Two wrist joints of a robot are driven by the same small motor through 5 mm pitch HTD belts, 10 mm wide. One pulley should suit both motors: 1,600 a year.

The first belt is 325 mm long and drives a 40-tooth pulley 81.5 mm away. The second is 460 mm long and drives 30 teeth at 162.5 mm. From the motor's flange face, the belt runs from 19.75 to 29.75 mm. The shaft is 14 mm with a 5 mm key, a shoulder at 4 mm, its end at 30 mm and an M5 thread in it. A loose disc, 43 mm across and 2 mm thick, is clamped on by that screw and guides the belt's outer edge; you guide the inner one. Peak torque is 3.8 N m, at up to 4,000 rpm. Weight counts out there.

Both belts close with 24 teeth. For the first, 2 × 81.5 + (24 + 40) × 5/2 + 2 = 325 mm. The outside diameter is then 37.06 mm.

At 3.8 N m the belt pulls with 3.8/0.0191 = 199 N, which aluminium bears easily at a third of steel's weight. The pulley is turned, its grooves are milled and its keyway is broached. Anodising hardens the teeth against wear. Cut straight through the rim, the grooves would meet it in sharp edges of about 95 degrees, which would cut into the roots of the belt's teeth. Both edges of every groove are therefore rounded to 0.4 mm, as is usual for HTD 5M.

The toothed face is 11.5 mm long, 0.75 mm more than the belt on each side. Behind it a 43 mm collar, 2 mm thick, stands 1.3 mm above the belt's back. The outer end stays open, so that the grooves can be milled from there and the endless belt slipped on before the disc closes it. A 26 mm boss reaches back to the shoulder. The pulley ends 0.5 mm beyond the shaft, so the screw clamps disc and pulley together.

The part in CadQuery (millimetres):

```python
"""Motor pulley."""

import math
import cadquery as cq

LEAD = 0.5  # lead-in chamfer

# A bought servo motor. z = 0 is its flange face, the shaft points to +z.
MOTOR_SHAFT_D = 14
MOTOR_SHAFT = 30
MOTOR_SHOULDER = 4
MOTOR_KEY = 5

BELT_PITCH = 5
BELT_LINE = 0.57
MOTOR_TEETH = 24
PULLEY_END = MOTOR_SHAFT + 0.5
PULLEY_FACE, PULLEY_FLANGE_D, PULLEY_FLANGE, GROOVE_D = 11.5, 43, 2, 3
GROOVE_EDGE = 0.4  # round where a groove meets the rim; it spares the roots of the belt's teeth
PULLEY_START = PULLEY_END - PULLEY_FACE
HUB_D = 26


def arcs(outline):
    """For each circle of an outline: where its arc starts, its middle and its end."""
    normals = [
        math.atan2(b[1] - a[1], b[0] - a[0]) - math.acos((a[2] - b[2]) / math.dist(a[:2], b[:2]))
        for a, b in zip(outline, outline[1:] + outline[:1])
    ]
    found = []
    for (u, v, r), a, b in zip(outline, normals[-1:] + normals, normals):
        swept = (b - a) % math.tau if r > 0 else -((a - b) % math.tau)
        found.append([(u + r * math.cos(t), v + r * math.sin(t)) for t in (a, a + swept / 2, b)])
    return found


def pulley_d(teeth):
    return round(teeth * BELT_PITCH / math.pi - 2 * BELT_LINE, 2)


def belt_groove(teeth):
    """The circles that bound a groove; the two with a negative radius lie in the metal and round its edges."""
    rim = pulley_d(teeth) / 2
    u, v = rim - 0.1 - GROOVE_EDGE, 1.57 + GROOVE_EDGE
    return [(rim - 0.7, 0, GROOVE_D / 2), (u, -v, -GROOVE_EDGE), (rim + 0.2, -2.1, 0.3), (rim + 0.2, 2.1, 0.3), (u, v, -GROOVE_EDGE)]


# Points (r, z), with a chamfer on every outer corner
bore, hub = MOTOR_SHAFT_D / 2, HUB_D / 2
flange, rim = PULLEY_FLANGE_D / 2, pulley_d(MOTOR_TEETH) / 2
flange_start = PULLEY_START - PULLEY_FLANGE
MOTOR_PULLEY = [
    (bore + LEAD, MOTOR_SHOULDER),
    (hub - LEAD, MOTOR_SHOULDER),
    (hub, MOTOR_SHOULDER + LEAD),
    (hub, flange_start),
    (flange - LEAD, flange_start),
    (flange, flange_start + LEAD),
    (flange, PULLEY_START - LEAD),
    (flange - LEAD, PULLEY_START),
    (rim, PULLEY_START),
    (rim, PULLEY_END - LEAD),
    (rim - LEAD, PULLEY_END),
    (bore + LEAD, PULLEY_END),
    (bore, PULLEY_END - LEAD),
    (bore, MOTOR_SHOULDER + LEAD),
]
wheel = cq.Workplane("XZ").polyline(MOTOR_PULLEY).close().revolve(360, (0, 0, 0), (0, 1, 0))

# Belt grooves
corners = arcs(belt_groove(MOTOR_TEETH))
groove = cq.Workplane("XY", origin=(0, 0, PULLEY_START)).moveTo(*corners[0][0]).threePointArc(*corners[0][1:])
for start, middle, end in corners[1:]:
    groove = groove.lineTo(*start).threePointArc(middle, end)
groove = groove.close().extrude(PULLEY_FACE)

for k in range(MOTOR_TEETH):
    wheel = wheel.cut(groove.rotate((0, 0, 0), (0, 0, 1), 360 * k / MOTOR_TEETH))

# From the axis to the keyway's floor, DIN 6885
keyway_depth = MOTOR_SHAFT_D / 2 + MOTOR_KEY / 2 - 0.2
keyway = cq.Workplane("XY").box(keyway_depth, MOTOR_KEY, 60, centered=(False, True, False))

result = wheel.cut(keyway)
```
